Please design the cross wall at the rear of the boom's slot in our turret. It ties the two slot walls together and keeps rubble that falls into the slot away from the motor behind it.

Datum: the turret's centre line and the floor. The slot walls' inner faces are 160 mm to each side. The deck's top is at 499 mm and the walls end at 930.

An upper cover laps the front face from 895 mm upward, with two M8 screws at 110 mm each side of centre, 912 up. Cooling air for the motor needs at least 200 cm² below that lap. A suction hose, 50 mm outside, crosses the wall 97 mm left of centre and 542 up, level, at 50° to the wall's normal; it shakes a little with the motor.

150 a year, in dust and spray.

This is a flat panel, 320 × 431 mm, laser-cut from 4.8 mm S355 and welded to deck and walls on three sides. Folding a flange would only add a lap that traps water.

The air opening is 14 slots of 130 × 12 mm, which give about 214 cm² and stop anything thicker than 12 mm. A single slot of 280 × 90 mm would give about 235 cm², but a piece just under 90 mm thick could bounce through it and hit the motor. I centre the slots 75 mm to each side in seven rows 24 mm apart, from 710 to 854 mm up, high in the wall, so that rubble lying on the deck doesn't block them. Their top edge at 860 stays clear of the cover's lap. The 20 mm left at each end and in the middle still ties the panel's upper and lower parts.

The hose needs a long hole, because it passes at a slant: 50 / cos 50° is 78 mm, and the plate's thickness adds 6. A slot of 106 × 64 mm leaves about 11 mm at the ends and 7 above and below, so the hose can shake without touching the edge.

The two screw holes are 9 mm, which lets the cover settle before its screws are tightened.

CAD program (build123d, mm):

```python
"""Bulkhead, drawn lying flat: x runs to the turret's left from its centre line, y up from the floor, z forward."""

import math
from functools import cache
from build123d import *

T5 = 4.76
T19 = 19.05


def grid(xs, ys):
    return [(x, y) for x in xs for y in ys]


def both(half):
    """A symmetric outline from its +x half, which runs upward."""
    return [*half, *[(-p[0], *p[1:]) for p in reversed(half)]]


CLEAR = {3: 3.4, 4: 4.5, 5: 5.5, 6: 6.6, 8: 9, 10: 11, 12: 13.5, 16: 17.5}
DECK_Z = 480
DECK_TOP = DECK_Z + T19
HOOD_SEAM = 930
SLOT_HALF = 160
BRIDGE_LAP = 912
BRIDGE_SCREW = 110
SUCTION_AT = (-228, 542)


def path(corners, closed):
    """Lines and arcs through corners and, counter-clockwise, round lobes."""
    count = len(corners)
    centres = [Vector(c[0], c[1]) for c in corners]
    radii = [c[2] if len(c) == 4 else 0 for c in corners]
    runs = []
    for k in range(count if closed else count - 1):
        j = (k + 1) % count
        gap = centres[j] - centres[k]
        along = gap.normalized().rotate(Axis.Z, -math.degrees(math.asin((radii[j] - radii[k]) / gap.length)))
        out = Vector(along.Y, -along.X)
        runs.append([centres[k] + out * radii[k], centres[j] + out * radii[j], along])
    arcs = {}
    for k in range(0 if closed else 1, len(runs)):
        before, after = runs[k - 1], runs[k]
        if len(corners[k]) == 3:
            back = corners[k][2] * math.tan(math.radians(before[2].get_angle(after[2])) / 2)
            before[1], after[0] = before[1] - before[2] * back, after[0] + after[2] * back
        if len(corners[k]) > 2:
            arcs[k] = Edge.make_tangent_arc(before[1], before[2], after[0])
    return Wire([e for k, (a, b, _) in enumerate(runs) for e in (arcs.get(k), Edge.make_line(a, b)) if e])


def outline(corners):
    face = Face(path(corners, True))
    return face if face.normal_at().Z > 0 else -face


def holes(diameter, spots):
    """Round holes in the sketch at hand."""
    with Locations(*spots):
        Circle(diameter / 2, mode=Mode.SUBTRACT)


def slots(length, width, spots, angle=0):
    with Locations(*spots):
        SlotOverall(length, width, rotation=angle, mode=Mode.SUBTRACT)


@cache
def make_bulkhead():
    with BuildPart() as part:
        with BuildSketch():
            add(outline(both([(SLOT_HALF, DECK_TOP), (SLOT_HALF, HOOD_SEAM)])))
            holes(CLEAR[8], grid((-BRIDGE_SCREW, BRIDGE_SCREW), (BRIDGE_LAP,)))
            slots(130, 12, grid((-75, 75), range(710, 855, 24)))  # cooling air; so narrow, they keep rubble off the motor
            slots(106, 64, [(97, SUCTION_AT[1])])  # for the suction hose
        extrude(amount=T5)
    return part.part


result = make_bulkhead()
```
